Sheets of this kind form the outer ring of a servo motor's stator. The ring slides on along the axis after the coils are in place and carries flux from tooth to tooth.

Requirements, with radii from the motor axis:
- Twelve teeth, 30° apart, 6.2 mm wide, with ends at radius 34.4 mm and 0.3 mm corners.
- Coils between them, with flat tops square to each tooth, 33.5 mm out.
- An aluminium housing outside, bored to 75.00 mm and warmed for assembly.
- Grip on the housing up to 100 °C, with a peak torque of 8.37 N m over a core 38.15 mm long.
- Flux alternating at up to 500 Hz.
- 2,180,000 sheets a year.

Flux at 500 Hz asks for thin, insulated electrical steel, so the sheet is 0.35 mm M270-35A. A compound die punches it and bonds the stack with its varnish.

The outside is 75.09 mm. That is 0.09 mm over the housing bore; an 80 K rise loosens the aluminium by about 0.07 mm. The 0.02 mm left is less than the 0.03 mm that an H7 bore may vary, so the hot fit can open. Retaining compound in the joint therefore carries the torque: 8.37 N m at a radius of 37.5 mm is 223 N, or only 0.025 N/mm² over the core's outside.

Inside, twelve flats lie 33.6 mm from the axis, just clear of the coils. Notches 6.3 mm wide take the 6.2 mm teeth. The 0.1 mm of play lets the whole stack slide on while keeping the magnetic gap small.

Each side of the yoke carries half a tooth's flux, which would want 3.1 mm of steel. Between the teeth there is 2.8 mm at the thinnest, so the yoke works about a tenth harder than the teeth. I accept that to leave room for copper.

CAD program (FreeCAD, mm):

```python
"""Yoke lamination."""

import math

import FreeCAD as App
import Part
from FreeCAD import Vector

SHRINK = 0.09
SHEET = 0.35
TEETH = 12
STATOR_D = 75
TOOTH_W = 6.2
YOKE = 33.6
TOOTH_TIP = 34.4
NOTCH_PLAY = 0.1
TOOTH_ANGLES = [(k + 0.5) * 360 / TEETH for k in range(TEETH)]


def yoke_bore():
    corner_r = YOKE / math.cos(math.pi / TEETH)
    points = []
    for k in range(TEETH):
        angle = 2 * math.pi * k / TEETH
        points.append(Vector(corner_r * math.cos(angle), corner_r * math.sin(angle), 0))
    outline = Part.makePolygon(points + [points[0]])
    return Part.Face(outline).extrude(Vector(0, 0, SHEET))


def tooth_notch():
    length = 10 + NOTCH_PLAY
    width = TOOTH_W + NOTCH_PLAY
    box = Part.makeBox(length, width, SHEET, Vector(TOOTH_TIP - 5 - length / 2, -width / 2, 0))
    upright = [e for e in box.Edges if e.BoundBox.ZLength > SHEET / 2]
    return box.makeFillet(0.3, upright)


notch = tooth_notch()
notches = [notch.rotated(Vector(0, 0, 0), Vector(0, 0, 1), angle) for angle in TOOTH_ANGLES]

part = Part.makeCylinder((STATOR_D + SHRINK) / 2, SHEET)
part = part.cut(yoke_bore())
part = part.cut(notches)

result = part
Part.show(result)
```
